Lower half of the head of a two-bladed folding rotor, for a pocket quadcopter. Heights from the arm's underside, on the rotor's axis, in mm.

- Shaft end: 1.6 across, knurled, z 15.4 to 18.5. It drives the hub with 4.2 mN·m.
- Blades: two, with roots 6.4 across, 2.4 high and bored 3.0. They pivot 6.3 either side of the axis and must swing freely, 112° each way from straight out, and stop there against their necks, which are 5 wide.
- Cover plate: 20.4 × 7.6, underside z 22.1, with a 3.0 recess 1 deep over each pivot. One central 1.4 × 4 screw, tip at z 19.1, holds it.
- Below: a fixed cap reaches z 16.9 outside radius 2.9, and z 15.0 inside.
- Speed 8,500 rpm; each blade pulls outwards with 9 N.
- Volume: 1,200,000 a year, four per craft.

The blades' pull sizes the pegs. At 2.8 mm across, with 9 N acting 1.35 mm above the deck, a peg sees 9 × 1.35 / 2.16 = 6 MPa even without help from the plate. In use its tip also enters the plate's recess by 0.8 mm. PA6 is tough enough for crashes and wears well against a turning blade.

The deck is 1.1 mm thick, with its top at z 19.4. A central boss, 3.4 mm across, rises to z 22.1, and the plate is screwed down on it. This leaves 2.7 mm for roots 2.4 mm high, so the screw can't pinch them. Small T-shaped ribs beside the boss meet the blades' necks at 112°.

Under the deck a boss 4.2 mm wide reaches down to z 15.4, inside the fixed cap. Its 1.58 mm bore is pressed on the knurl. Pegs and screw hole come from one half of the mould, the bore from the other.

The part in build123d (millimetres):

```python
"""Rotor hub."""

import math
from collections import namedtuple
from build123d import *

FINE_DRAFT = 0.6
SIDES = (1, -1)  # signs that place the pegs along X and the stop ribs along Y
Screw = namedtuple("Screw", "d head height pilot clear seat boss")
SMALL = Screw(1.4, 2.7, 1.16, 1.1, 1.6, 3.0, 3.4)
SPIGOT_END_D = 1.6
KNURL_GRIP = 0.02
HUB_FOOT = 15.4
SHAFT_TOP = 18.5
HUB_SIZE, HUB_Z, PLATE_Z, PEG_X, PEG_D = (20.4, 7.6), (18.3, 19.4), (22.1, 24.1), 6.3, 2.8
NECK_HALF = 2.5
BLADE_SWING = 112


def slope(degrees):
    return math.tan(math.radians(degrees))


def sided(points, side):
    return [(p[0], side * p[1], *p[2:]) for p in points]


def outline(points, z=0, inset=0):
    """The closed line through corners (x, y) or (x, y, radius) at height z, moved in by inset."""
    at = [Vector(p[0], p[1], z) for p in points]
    turn = math.copysign(1, sum(a.cross(b).Z for a, b in zip(at, at[1:] + at[:1])))
    edges, ends = [], []
    for k, p in enumerate(points):
        a, b = (at[k] - at[k - 1]).normalized(), (at[(k + 1) % len(at)] - at[k]).normalized()
        corner = at[k] + Vector(0, 0, turn).cross(a + b) * (inset / (1 + a.dot(b)))
        if len(p) > 2 and p[2]:
            r, half = max(p[2] - inset * math.copysign(1, turn * a.cross(b).Z), 0.1), math.acos(a.dot(b)) / 2
            ends.append((corner - a * r * math.tan(half), corner + b * r * math.tan(half)))
            edges.append(Edge.make_three_point_arc(ends[-1][0], corner + (b - a).normalized() * r * (1 / math.cos(half) - 1), ends[-1][1]))
        else:
            ends.append((corner, corner))
            edges.append(None)
    lines = [Edge.make_line(ends[k - 1][1], ends[k][0]) for k in range(len(ends))]
    return Wire([e for pair in zip(lines, edges) for e in pair if e])


class Prism(BasePartObject):
    """An outline, true to size at z0, that narrows by its draft toward z1 (or ends as the outline 'to')."""

    def __init__(self, points, z0, z1, draft=FINE_DRAFT, inset=0, to=None, on=Plane.XY, mode=Mode.ADD):
        first = outline(points, z0, inset)
        if to or draft:
            solid = Solid.make_loft([first, outline(to, z1, inset) if to else outline(points, z1, inset + abs(z1 - z0) * slope(draft))], ruled=True)
        else:
            solid = Solid.extrude(Face(first), (0, 0, z1 - z0))
        super().__init__(Part() + solid.moved(on.location), mode=mode)


class Post(BasePartObject):
    """A round boss, pin or hole, d across at z0, that narrows by its draft toward z1."""

    def __init__(self, at, d, z0, z1, draft=FINE_DRAFT, on=Plane.XY, mode=Mode.ADD):
        foot, h = Plane((at[0], at[1], z0), z_dir=(0, 0, z1 - z0)), abs(z1 - z0)
        solid = Solid.make_cone(d / 2, d / 2 - h * slope(draft), h, foot) if draft else Solid.make_cylinder(d / 2, h, foot)
        super().__init__(Part() + solid.moved(on.location), mode=mode)


CUT = Mode.SUBTRACT


def pilot_hole(at, screw, mouth, floor):
    Post(at, screw.pilot + abs(floor - mouth) * slope(FINE_DRAFT), mouth, floor, mode=CUT)
    Post(at, screw.d + 0.2, mouth, mouth + math.copysign(0.25, floor - mouth), 45, mode=CUT)


def on(body, *points):
    return [(body, p) for p in points]


stop_y, swing = 3.2, math.radians(BLADE_SWING)
stop_x = PEG_X - (NECK_HALF + 0.02 - stop_y * math.cos(swing)) / math.sin(swing)
with BuildPart() as hub:
    with BuildSketch(Plane.XY.offset(HUB_Z[0])):
        SlotOverall(HUB_SIZE[0] - 0.6, HUB_SIZE[1] - 0.6)
    extrude(amount=HUB_Z[1] - HUB_Z[0])
    Post((0, 0), 4.2, HUB_Z[0], HUB_FOOT)
    Post((0, 0), SMALL.boss, HUB_Z[1], PLATE_Z[0])
    for side in SIDES:
        Post((side * PEG_X, 0), PEG_D, HUB_Z[1], PLATE_Z[0] + 0.8)
        Prism(sided([(-0.5, 1), (0.5, 1), (0.5, stop_y - 0.9), (stop_x, stop_y - 0.9), (stop_x, stop_y), (-stop_x, stop_y), (-stop_x, stop_y - 0.9), (-0.5, stop_y - 0.9)], side), HUB_Z[1], PLATE_Z[0], 0)  # ends the blades' swing
    Post((0, 0), SPIGOT_END_D - KNURL_GRIP, HUB_FOOT, SHAFT_TOP + 0.05, 0, mode=CUT)
    Post((0, 0), SPIGOT_END_D + 0.4, HUB_FOOT, HUB_FOOT + 0.3, 40, mode=CUT)
    pilot_hole((0, 0), SMALL, PLATE_Z[0], SHAFT_TOP)

result = hub.part
```
